Gas from a failed battery cell must leave the car through a closed line. This part forms its first stretch, over one row. Datum: mid-row, on the cells' lids.
- Underside: a floor plate, joined gas-tight all round its edge, 17 mm wide, 2 to 4 mm up, from 268 mm left to 251.3 mm right. The gas enters through its 28 ports, 8 mm long and 12 mm wide, one over each cell's burst valve, with rungs between them. Two gate stubs, 5 mm wide, stand on one long edge, 121.8 mm to each side of the middle.
- Hold-down: claws every 17.4 mm, 19.2 mm apart inside. Their barbs, 17.4 mm apart, catch 10 mm up.
- Room over the row: 23 mm wide, 14.5 mm high, to 250 mm each way.
- End plates: inner faces 252 mm from the middle. The left one, 18 mm thick, has a fork 17.4 mm wide.
- Hose: bore 15 mm, stretched over the last 10 mm, up to 282 mm left, axis 12.5 mm up.
- Gas: 0.1 bar, briefly hot; about 120 mm² of free section. Flame-retardant.
- 400,000 a year.

A closed tube half a metre long is hard to core, so I mould a channel that is open below and weld a floor into it. Flame-retardant, glass-filled PBT withstands brief heat and stays stiff between the claws.

Over the row the roof is 14.2 mm up, just under the limit. With 1.5 mm walls the inside is 14 x 8.7 mm, about 120 mm² after corners and weld.

The skirts are 19 mm wide up to 10 mm, and the body above is 17 mm. This leaves a 1 mm shoulder on each side for the barbs. Two notches in one skirt clear the floor's gate stubs.

At the left a 17 mm neck passes through the fork. The spout's 13 mm bore reaches from 6 to 19 mm up, so the head there rises to 21.2 mm, clear of the low room. The spout is 16 mm outside and stretches the hose by 1 mm. One slide forms it, so no seam crosses the hose's seat.

The skirts end 0.7 mm short of both end plates, which locate the duct lengthwise.

The part in CadQuery (millimetres):

```python
"""Gas duct. Welded on its floor it is one closed tube from the burst valves to the spout. The frames' claws hold it down by its shoulders."""

import math
import cadquery as cq

SIDES = (-1, 1)
DRAFT = 1
FINE_DRAFT = 0.5
SHUT_OFF = 3
WALL, THIN_WALL, ROOT, THIN_ROOT = 2, 1.5, 0.8, 0.5  # mouldings: walls and inside radii
X = (1, 0, 0)
SPOUT_D = 16
SPOUT_BORE = 13
CELL_T = 14
CELLS = 28
WEB = 1
AIR_GAP = 1.2
SPACER = WEB + 2 * AIR_GAP
PITCH = CELL_T + SPACER
STACK_HALF = 252
SEAL_T = 2
GAS_HALF = 9.5
GAS_NECK = 8.5
GAS_FOOT, GAS_SHOULDER, GAS_ROOF, SPOUT_Z, GAS_HEAD = SEAL_T + WALL, 10, 14.2, 12.5, 21.2  # above the cells
GAS_END, GAS_HEAD_SPAN = STACK_HALF - 0.7, (-STACK_HALF - 16, -STACK_HALF - 2)
FLOOR_GATE_X, FLOOR_GATE_W = CELLS * PITCH / 4, 5  # the floor is gated into two of its rungs
SPOUT_L = 30


def block(x0, x1, half_width, z0, z1, taper):
    """A drafted block, sized at its foot."""
    return (
        cq.Workplane("XY", origin=((x0 + x1) / 2, 0, z0))
        .rect(x1 - x0, 2 * half_width)
        .extrude(z1 - z0, taper=taper)
    )


def gas_floor_rebate():
    return block(GAS_HEAD_SPAN[0] - 0.1, GAS_END + 0.1, GAS_NECK + 0.1, SEAL_T, GAS_FOOT, DRAFT)


def gas_skirt_notches():
    """They clear what is left of the floor's two gates."""
    return (
        cq.Workplane("XY", origin=(0, 0, SEAL_T))
        .pushPoints([(s * FLOOR_GATE_X, GAS_NECK) for s in SIDES])
        .rect(FLOOR_GATE_W + 2, 2 * WALL)
        .extrude(WALL, taper=SHUT_OFF)
    )


def gas_duct_body(wall=0):
    """The duct over a row, with a taller head at its left end; with a wall, the gas in it."""
    left, right = GAS_HEAD_SPAN
    row = block(left + wall, GAS_END - wall, GAS_NECK - wall, GAS_FOOT, GAS_ROOF - wall, FINE_DRAFT)
    head = block(left + wall, right - wall, GAS_NECK - wall, GAS_FOOT, GAS_HEAD - wall, FINE_DRAFT)
    return (
        row.union(head)
        .edges("|X")
        .filter(lambda edge: edge.Center().z > GAS_SHOULDER)
        .fillet(ROOT + THIN_WALL - wall)
    )


tip = -STACK_HALF - SPOUT_L
root = GAS_HEAD_SPAN[0] + 1


def spout():
    radius, length = (SPOUT_D + 0.2) / 2, root - tip
    tip_radius = radius - length * math.tan(math.radians(FINE_DRAFT))
    return cq.Workplane(obj=cq.Solid.makeCone(tip_radius, radius, length, cq.Vector(tip, 0, SPOUT_Z), cq.Vector(*X)))


def spout_bore():
    length = GAS_HEAD_SPAN[0] + WALL - tip
    return cq.Workplane(
        obj=cq.Solid.makeCone(SPOUT_BORE / 2, SPOUT_BORE / 2 - 0.2, length, cq.Vector(tip, 0, SPOUT_Z), cq.Vector(*X))
    )


result = (
    gas_duct_body()
    .union(block(-GAS_END, GAS_END, GAS_HALF, SEAL_T, GAS_SHOULDER, FINE_DRAFT))
    .union(spout())
    .faces("<X")
    .edges()
    .chamfer(THIN_ROOT)
    .cut(gas_duct_body(THIN_WALL))
    .cut(gas_floor_rebate())
    .cut(gas_skirt_notches())
    .cut(spout_bore())
)
```
